Each drive wheel of a reception robot trails on a sprung lever, and this part carries the lever's pivot under the robot's 12 mm steel base plate. Measured from the pivot axis, which runs across the robot, the plate's flat underside is 18 mm above and the wheel 133 mm behind; the wheel's middle lies 54 mm outboard of the lever's inner face. The lever's 16 mm pin turns in this part, and an 8 mm stop pin, which stands 10 mm out of that face 36 mm behind the axis and level with it, must be caught after about 3.6° either way. The floor grips the wheel with about 80 N fore and aft on the level. The whole wheel unit must drop out from below for service and go back with its axle square; there is 35 mm of room under the plate, and 200 are needed a year.

The block has to keep a one-sided lever square, so width matters most. I make it 44 mm wide, with a flanged plain bush pressed into each end of one 18 mm bore. The bushes' middles are 33 mm apart. The floor's 80 N acts 77 mm from the block's middle, so the outer bush sees 80 x (77 + 16.5) / 33 = 227 N, about 1.3 MPa.

Milled 6061 suits 200 a year, and reaming the bore straight through puts both bushes on one axis. A 12.5 mm hole round the 8 mm stop pin leaves 2.25 mm each way, which is 3.6° at 36 mm.

Three M6 screws go up from below, their heads sunk, so the unit drops straight out. Two 4 mm dowels bring it back square: one in a round hole, the other in a 4.6 mm slot that points at it, so an error in their spacing does no harm. The slot lies over the pivot and is only 6 mm deep, which leaves 3 mm above the bore.

The model, in CadQuery:

```python
"""Pivot block. Hangs under the chassis, the robot's base plate, by three screws: with it the whole wheel unit drops out of the base.

x = 0 is the block's middle, y runs backward from the robot's middle and z up from the floor: the pivot axis lies at y = -85, z = 48, and the plate's underside at z = 66.
"""

import cadquery as cq

CHASSIS_Z = 66
PIVOT_Y = -85
PIVOT_Z = 48
PIVOT_BUSH = (18, 12, 24, 1)
STOP_REACH = 36
STOP_ROOM = 12.5
BLOCK_WIDTH, BLOCK_ENDS, BLOCK_LOW, BLOCK_GRIP = 44, (-109, -37), 34, 25
BLOCK_HOLES, BLOCK_PINS, BLOCK_PIN_DEPTH = ((-14, -67), (14, -67), (0, -101)), (-63, -85), 6
PIN_D = 4
CLEARANCE = {2: 2.4, 2.5: 2.9, 3: 3.4, 4: 4.5, 5: 5.5, 6: 6.6, 8: 9}
CAP_HEAD = {2: 3.8, 2.5: 4.5, 3: 5.5, 4: 7, 5: 8.5, 6: 10, 8: 13}
LEAD_IN = 0.4
PIN_FIT = PIN_D + 0.03
PIN_SLOT = PIN_D + 0.6  # length of the slot for the second dowel of a pair


def pin_seat(place, d, depth):
    """A blind reamed hole that ends in the drill's point."""
    return (
        cq.Workplane("XZ", origin=place)
        .polyline([(0, 0), (d / 2, 0), (d / 2, -depth), (0.4 * d, -depth), (0, -depth - d / 4)])
        .close()
        .revolve(360, (0, 0), (0, 1))
    )


def dowel_slot(hole, slot, depth):
    """A round hole places a piece on the first dowel of a pair; this slot, which points at the hole, only clocks it."""
    plane = cq.Plane(origin=slot, xDir=cq.Vector(hole) - cq.Vector(slot), normal=(0, 0, 1))
    return cq.Workplane(plane).slot2D(PIN_SLOT, PIN_FIT).extrude(-depth)


def lead_in(body, d):
    """The chamfer at a bore's mouth."""
    return body.edges("%CIRCLE").filter(lambda e: abs(e.radius() - d / 2) < 1e-3).chamfer(LEAD_IN)


half, (front, back) = BLOCK_WIDTH / 2, BLOCK_ENDS
pin_hole, pin_slot = [(0, y, CHASSIS_Z) for y in BLOCK_PINS]

bearer = (
    cq.Workplane("YZ")
    .polyline([(front, BLOCK_LOW), (back, BLOCK_LOW), (back, CHASSIS_Z - 9), (back - 18, CHASSIS_Z), (front, CHASSIS_Z)])
    .close()
    .extrude(half, both=True)
)
bearer = bearer.edges("|X and >Y").edges("<Z").fillet(10)
bearer = bearer.edges("|X and >Y").edges(">Z").fillet(6)

bearer = (
    bearer.copyWorkplane(cq.Workplane("YZ", origin=(half, 0, 0)))
    .pushPoints([(PIVOT_Y, PIVOT_Z)])
    .hole(PIVOT_BUSH[0])
    .pushPoints([(PIVOT_Y + STOP_REACH, PIVOT_Z)])
    .hole(STOP_ROOM)
)
bearer = lead_in(bearer, PIVOT_BUSH[0])

bearer = (
    bearer.copyWorkplane(cq.Workplane("XY", origin=(0, 0, CHASSIS_Z)))
    .pushPoints(BLOCK_HOLES)
    .hole(CLEARANCE[6])
    .copyWorkplane(cq.Workplane("XY", origin=(0, 0, CHASSIS_Z - BLOCK_GRIP)))
    .pushPoints(BLOCK_HOLES)
    .hole(CAP_HEAD[6] + 0.5)
)
bearer = bearer.cut(pin_seat(pin_hole, PIN_FIT, BLOCK_PIN_DEPTH))
bearer = bearer.cut(dowel_slot(pin_hole, pin_slot, BLOCK_PIN_DEPTH))

result = bearer
```
